Two of these drive an air slide, at 0.7 MPa and up to 500 mm/s, in 20 mm anodised bores. That makes 8,000 a year.

Measured from the piston's front face:

- A 10 mm rod comes from the front, with an M6 tail 10 long behind its shoulder.
- A polyurethane ring, 16 outside and 2 thick, lies on the front face and stops the stroke with up to 0.6 kN.
- At the retracted end, an air passage opens into the bore 24 back and must stay free.

The piston carries a double-acting nitrile seal, 20 × 14 × 2.3. One of the two also carries a brittle ring magnet, 19 × 14 × 4, for switches outside. Both pistons are to be the same part. Air must not leak past along the rod's thread.

Front and rear do different jobs. The front takes the blow, so it stays a full face: 600 N on the 113 mm² that the bumper shares with it is about 5 MPa. The magnet is glued onto a 13.8 mm spigot at the rear, which strikes nothing; the 0.2 mm of play in its bore is room for the glue.

Aluminium 6061-T6 keeps the moving mass low and doesn't shunt the magnet's field. The piston is turned from bar, with lands, groove, socket and thread cut in one chucking so that they run true.

It is 20 mm long, 4 mm short of the air passage. The lands are 19.9 mm, clear of the bore. The seal groove is 2.5 mm wide with a 14 mm root.

A 10 mm socket, 2 mm deep, centres the rod. The M6 thread behind it is blind and leaves about 2.6 mm of metal at its drill point, so no air can pass along it.

The model, in build123d:

```python
"""Piston. Its full front face backs the bumper; the magnet sits at the rear, which never strikes.

Its thread is blind, so no air passes along the rod's tail."""

import math
from build123d import *

LOOSE_PLAY = 0.1
MOULDED_PLAY = 0.2
LEAD_IN = 0.3
DRILL_POINT = 140
PITCH = {3: 0.5, 4: 0.7, 5: 0.8, 6: 1.0}
BORE_D = 20
SEAL_LEAD_ANGLE = 30
ROD_D = 10
TAIL_THREAD = 6
PISTON_L, PISTON_PILOT, PISTON_TAPPED, PISTON_DRILLED = 20, 2, 13.5, 16.5
MAGNET_BORE = 14
MAGNET_SEAT_L = 4.2
PISTON_GROOVE_AT, PISTON_GROOVE_D, PISTON_GROOVE_W = 8, 14, 2.5
SEAL_LEAD = LEAD_IN / math.tan(math.radians(SEAL_LEAD_ANGLE))
MAGNET_AT = PISTON_L - MAGNET_SEAT_L
DOWN = (0, 0, -1)


def tap_drill(d):
    return d - PITCH[d]


def point_length(d):
    return d / 2 / math.tan(math.radians(DRILL_POINT / 2))


def through(d, length, lead=LEAD_IN):
    return [(d + 2 * lead, 0), (d, lead), (d, length)]


def tapped(d, depth, drilled):
    drill = tap_drill(d)
    return [*through(d, depth), (drill, depth), (drill, drilled), (0, drilled + point_length(drill))]


def half_section(rows):
    """The closed outline of a round piece from rows of (diameter, z)."""
    with BuildSketch(Plane.XZ) as section:
        with BuildLine():
            Polyline([(d / 2, z) for d, z in rows], close=True)
        make_face()
    return section.sketch


def solid_section(rows):
    """The same, closed along the axis."""
    return half_section([(0, rows[0][1]), *rows] + ([(0, rows[-1][1])] if rows[-1][0] else []))


def groove(at, width, root_d):
    """Cuts a square groove round the piece being built."""
    start, end = at - width / 2, at + width / 2
    revolve(half_section([(root_d, start), (2 * root_d, start), (2 * root_d, end), (root_d, end)]), Axis.Z, mode=Mode.SUBTRACT)


def hole_cutter(rows):
    with BuildPart() as cutter:
        revolve(solid_section([(d, -depth) for d, depth in rows]), Axis.Z)
    return cutter.part


def holes(rows, facing, mouths):
    """Cuts one hole shape into the piece being built, at each mouth on a face that looks toward facing."""
    cutter = hole_cutter(rows)
    with Locations([Plane(origin=mouth, z_dir=facing) for mouth in mouths]):
        add(cutter, mode=Mode.SUBTRACT)


def piston_outline():
    d, seat = BORE_D - LOOSE_PLAY, MAGNET_BORE - MOULDED_PLAY
    return [(d - 2 * LEAD_IN, 0), (d, SEAL_LEAD), (d, MAGNET_AT - SEAL_LEAD), (d - 2 * LEAD_IN, MAGNET_AT),
            (seat, MAGNET_AT), (seat, PISTON_L - LEAD_IN), (seat - 2 * LEAD_IN, PISTON_L)]


with BuildPart() as piston:
    revolve(solid_section(piston_outline()), Axis.Z)
    groove(PISTON_GROOVE_AT, PISTON_GROOVE_W, PISTON_GROOVE_D)
    holes(through(ROD_D, PISTON_PILOT), DOWN, [(0, 0, 0)])
    holes(tapped(TAIL_THREAD, PISTON_TAPPED - PISTON_PILOT, PISTON_DRILLED - PISTON_PILOT), DOWN, [(0, 0, PISTON_PILOT)])

result = piston.part
```
